The hollow column of a fogging robot carries a liquid cabinet on its front. This part is the column's front wall.

Datum: middle of the upright front face, level with the column's foot; z up, y to the robot's right.
- Aluminium side walls, inner faces at ±178.5. Their edges start 86 behind the face at z 0, rise forwards at 45 degrees and round into the upright at R100.
- Top at z 660.5, with R48.5 corners.
- Cabinet: 250 N full, centred 95 ahead. It hangs on 16 mm tubes at ±138, z 391 and 572, and 12 mm bosses at ±90, z 145 and 617.
- Fog elbow, axis at z 257, put in from the front: 60 wide, reaching 53 above its axis. M3 screws at ±42, 18 above and below the axis.
- Cable grommet, 46 over its lip, at y 130, z 207.
- Circuit board inside the slope, centred at y 89, 57 behind the face: four M3 points, 44 along the slope by 106.
- Brake release button in the right side wall, 37.5 behind the face, z 482. Its nut is put on from the front, before the cabinet is hung.
- 300 a year.

The wall has a single curve, so one sheet does it: 1.5 mm aluminium 5052, 357 wide, laser-cut flat with all its openings and then rolled to R100 outside at the knee. It is welded between the side walls and powder coated with them.

The cabinet's moment is 250 N × 95 mm = 24 N m. Over the 472 mm between the bosses that pulls with about 50 N at the top pair, which this sheet takes easily.

Tubes and bosses get 0.3 mm of play for welding. The elbow's window is 68 wide and reaches 34 below and 60 above the axis, so the elbow passes with its upright socket on. Its screws sit in clinch nuts beside the window. A 52 mm hole clears the grommet's lip. Standoffs for the board are pressed into the slope. A larger window, 220 × 240, opens the upper part, so that a hand reaches the release button's nut.

The part in CadQuery (millimetres):

```python
"""Column front. The brief's datum is the point (44, 0, 383) here, and x runs backwards."""

import math
import cadquery as cq

SHEET = 1.5
CLINCH = {3: (4.2, 6.3, 1.5), 4: (5.4, 7.9, 2), 6: (8.7, 11, 4)}  # self-clinching nuts: shank, body, height
STANDOFF_D = 4.2
HALF = 180  # half the width of base, column and cabinet
INNER = HALF - SHEET
DECK_Z = 383
TOP_Z = 1045
COLUMN_X0 = 44
FOOT_X = 130
KNEE_FRONT_Z = DECK_Z + FOOT_X - COLUMN_X0
KNEE_FRONT_R = 100
SHOULDER_R = 50
TANK_BOLTS = [(y, z) for y in (-138, 138) for z in (774, 955)]
TUBE_D = 16
HANGERS = [(y, z) for y in (-90, 90) for z in (528, 1000)]
MIST_AT = (101, 89)
MIST_HOLES = (44, 106)
HARNESS_AT = (130, 590)
HARNESS_HOLE = 40
DUCT_Z = 640
DUCT_HOLES = (84, 36)
WALL = cq.Plane.named("YZ", origin=(COLUMN_X0, 0, 0))
MIST_WALL = cq.Plane(origin=(*MIST_AT, DECK_Z + FOOT_X - MIST_AT[0]), xDir=(1, 0, -1), normal=(1, 0, 1))


def window(u0, u1, v0, v1, radius):
    """A cutter for a rounded opening in the wall."""
    return (
        cq.Workplane(WALL)
        .center((u0 + u1) / 2, (v0 + v1) / 2)
        .rect(u1 - u0, v1 - v0)
        .extrude(SHEET)
        .edges("|X")
        .fillet(radius)
    )


def grid(pitch, at=(0, 0)):
    return [(at[0] + i * pitch[0] / 2, at[1] + j * pitch[1] / 2) for i in (-1, 1) for j in (-1, 1)]


def holes(plane, points, d, depth=5):
    return cq.Workplane(plane).pushPoints(points).circle(d / 2).extrude(depth, both=True)


DUCT_SCREWS = grid(DUCT_HOLES, (0, DUCT_Z))

# the knee turns by 45 degrees
back = KNEE_FRONT_R * math.tan(math.radians(22.5))  # from the sharp corner to the ends of the bend
slant = back * math.sqrt(0.5)
skew = SHEET * math.sqrt(0.5)

front = (
    cq.Workplane("XZ")
    .moveTo(COLUMN_X0, TOP_Z - SHEET)
    .lineTo(COLUMN_X0, KNEE_FRONT_Z + back)
    .tangentArcPoint((COLUMN_X0 + slant, KNEE_FRONT_Z - slant), relative=False)
    .lineTo(FOOT_X, DECK_Z)
    .line(skew, skew)
    .lineTo(COLUMN_X0 + slant + skew, KNEE_FRONT_Z - slant + skew)
    .tangentArcPoint((COLUMN_X0 + SHEET, KNEE_FRONT_Z + back), relative=False)
    .lineTo(COLUMN_X0 + SHEET, TOP_Z - SHEET)
    .close()
    .extrude(INNER, both=True)
    .edges("|X and >Z")
    .fillet(SHOULDER_R - SHEET)
)

# ways in for a hand and for the elbow
front = front.cut(window(-110, 110, 730, 970, 20)).cut(window(-34, 34, DUCT_Z - 34, DUCT_Z + 60, 10))

front = (
    front.cut(holes(WALL, TANK_BOLTS, TUBE_D + 0.3))
    .cut(holes(WALL, HANGERS, 12.3))
    .cut(holes(WALL, [HARNESS_AT], HARNESS_HOLE + 12))
    .cut(holes(MIST_WALL, grid(MIST_HOLES), STANDOFF_D))
    .cut(holes(WALL, DUCT_SCREWS, CLINCH[3][0]))
)

result = front
```
